The rotor of a flat joint motor needs a body that carries its magnets round a fixed gear housing. Depths run rearward from the magnets' front ends.

1. Magnets: 42 arcs, 7.2° wide, 15 mm long and 2.35 mm thick, with an inside diameter of 83.05 mm and 0.5 mm chamfers on their inner long edges. They are bonded on, evenly spaced, with a band outside them. Their flux returns through this part.
2. Gear housing inside: 78.4 mm across, ending at 17.1 mm. At assembly it must guide the rotor before the magnets close their 0.5 mm air gap.
3. Shaft: 21.98 mm pilot; flange face at 20.3 mm with six M2.5 threads on a 29.4 mm circle.
4. Fixed walls: one ends at -3.8 mm; another starts at 20.2 mm, with a 38 mm hole round the shaft.
5. 13.4 N m peak, 3,610 rpm, low inertia.
6. 500 a year.

The flux decides the material. Half a pole is 3.1 mm wide; at about 1 T it returns through the 2 mm wall at 1.6 T, which plain C45 carries and aluminium would not. I turn the cup with a 79 mm bore, which clears the gear housing by 0.3 mm, less than the air gap, so it guides the rotor in.

The magnets lie on an 83 mm seat against a collar at the rear. At the front a 2 mm long comb with 42 milled notches, each 0.15° wider than a magnet, sets their spacing without a jig. Seat and 22 mm pilot are cut in one chucking, to keep the gap even.

The web is 1.5 mm thick and has eight 17 mm holes to save inertia. At the screws it is 2.5 mm thick, for countersunk heads. Each screw must hold 13.4 / (0.0147 × 6) = 150 N by friction.

The part in CadQuery (millimetres):

```python
"""Rotor cup.

z = 0 is its front face, 0.5 mm ahead of the magnets' front ends, and the rear lies toward -z.
Stations count rearward from a plane 32.5 mm ahead of the magnets' front ends.
"""

from math import cos, radians, sin
import cadquery as cq


def polar(radius, angle):
    return (radius * cos(radians(angle)), radius * sin(radians(angle)))


EDGE, END_EDGE = 0.3, 0.2
FLAT_HEAD = {2.5: (5, 1.5, 1.5), 3: (6, 1.7, 2), 4: (8, 2.3, 2.5)}  # DIN 7991: across, high, key
SUNK = 0.05
SINK = {d: round(d + 2 * (high + SUNK), 1) for d, (_, high, _) in FLAT_HEAD.items()}
STACK_REAR = 47.5
CUP_FRONT, COMB_REAR, CUP_FLOOR, CUP_WEB, CUP_REAR = 32, 34, 50.3, 51.8, 52.8
POLES = 42
MAGNET_SPAN = 7.2
CUP_D, CUP_BORE, CUP_PILOT = 83, 79, 22  # the cup passes 0.3 from the gear housing, which so guides the magnets into their 0.5 air gap
COMB_D, NOTCH_PLAY, NOTCH_CORNER = 85, 0.15, 0.8  # a notch places each magnet; its play is in degrees
BOSS_D = 36

comb_rear = CUP_FRONT - COMB_REAR
stack_rear = CUP_FRONT - STACK_REAR
rim_rear = stack_rear - 1
floor = CUP_FRONT - CUP_FLOOR
web = CUP_FRONT - CUP_WEB
rear = CUP_FRONT - CUP_REAR
comb_r, cup_r, web_r, boss_r = COMB_D / 2, CUP_D / 2, (CUP_D - 1) / 2, BOSS_D / 2
bore_r, pilot_r = CUP_BORE / 2, CUP_PILOT / 2

# (radius, z) along the outside, front to rear, and back along the inside
section = [
    (comb_r - END_EDGE, 0),
    (comb_r, -END_EDGE),
    (comb_r, comb_rear),
    (cup_r, comb_rear),
    (cup_r, stack_rear),
    (comb_r, stack_rear),
    (comb_r, rim_rear + EDGE),
    (comb_r - EDGE, rim_rear),
    (web_r, rim_rear),
    (web_r, web + EDGE),
    (web_r - EDGE, web),
    (boss_r, web),
    (boss_r, rear + END_EDGE),
    (boss_r - END_EDGE, rear),
    (pilot_r + END_EDGE, rear),
    (pilot_r, rear + END_EDGE),
    (pilot_r, floor - EDGE),
    (pilot_r + EDGE, floor),
    (bore_r, floor),
    (bore_r, -END_EDGE),
    (bore_r + END_EDGE, 0),
]
cup = cq.Workplane("XZ").polyline(section).close().revolve(360, (0, 0), (0, 1))


def magnet_notch():
    """Part of a ring, centred on +x."""
    inner, outer = CUP_D / 2, COMB_D / 2 + 2
    half = (MAGNET_SPAN + NOTCH_PLAY) / 2
    return (
        cq.Workplane("XY")
        .moveTo(*polar(inner, -half))
        .threePointArc((inner, 0), polar(inner, half))
        .lineTo(*polar(outer, half))
        .threePointArc((outer, 0), polar(outer, -half))
        .close()
        .extrude(CUP_FRONT - COMB_REAR)
        .edges("|Z")
        .fillet(NOTCH_CORNER)
    )


notch = magnet_notch().val()
notches = cq.Workplane("XY").polarArray(0, 0, 360, POLES).eachpoint(lambda loc: notch.moved(loc))
cup = cup.cut(notches)

floor_plane = cq.Workplane("XY", origin=(0, 0, floor))

# screw holes
cup = cup.copyWorkplane(floor_plane).polarArray(14.7, 0, 360, 6).cskHole(2.7, SINK[2.5], 90)

# lightening holes
cup = cup.copyWorkplane(floor_plane).polarArray(29, 0, 360, 8).hole(17)

result = cup
```
